- Common seat for seven solenoid valves on the sheet-metal hood of a sample collector.
- Datum: the middle valve's screw, on the hood's outer face.
- Valves: 45 g each, 13.6 mm wide, at 14 mm pitch in one row. Each has a flat foot 24 mm long across the row, with a central M3 thread 6 mm deep.
- Hood: 1.5 mm sheet with 3.4 mm holes on the same pitch. M3 × 12 screws come up from inside.
- Spilled medium, possibly acid, must not stand round the valve feet.
- The hood is opened by up to 70° with the valves on it.
- 40 a year.

Raising all seven valves on one strip keeps their feet out of a puddle and replaces seven loose spacers. I laser-cut it from 6 mm acrylic, which dilute acid does not attack. A flat outline with round holes needs no further machining.

The thickness follows from the screw: 12 − 1.5 − 6 leaves 4.5 mm in a thread 6 mm deep, so it holds without bottoming. The strip is 98 mm long, seven pitches of 14 mm, and 30 mm wide, which gives the 24 mm feet 3 mm to spare at each end.

The holes are 4.5 mm for M3 screws. The hood's tighter holes locate the valves, and the strip need not match them exactly.

CAD program (CadQuery, mm):

```python
"""Valve rail."""

import cadquery as cq

CHANNELS = 7
CLEAR = {3: 3.4, 4: 4.5, 5: 5.5, 6: 6.6}
VALVE_PITCH = 14
VALVE_RAIL = (30, 6)


def make_valve_rail():
    return (
        cq.Workplane("XY")
        .box(
            VALVE_RAIL[0],
            VALVE_PITCH * CHANNELS,
            VALVE_RAIL[1],
            centered=(True, True, False),
        )
        .edges("|Z")
        .fillet(2)
        .faces(">Z")
        .workplane(origin=(0, 0, VALVE_RAIL[1]))
        .rarray(1, VALVE_PITCH, 1, CHANNELS)
        .hole(CLEAR[4])
    )


result = make_valve_rail()
```
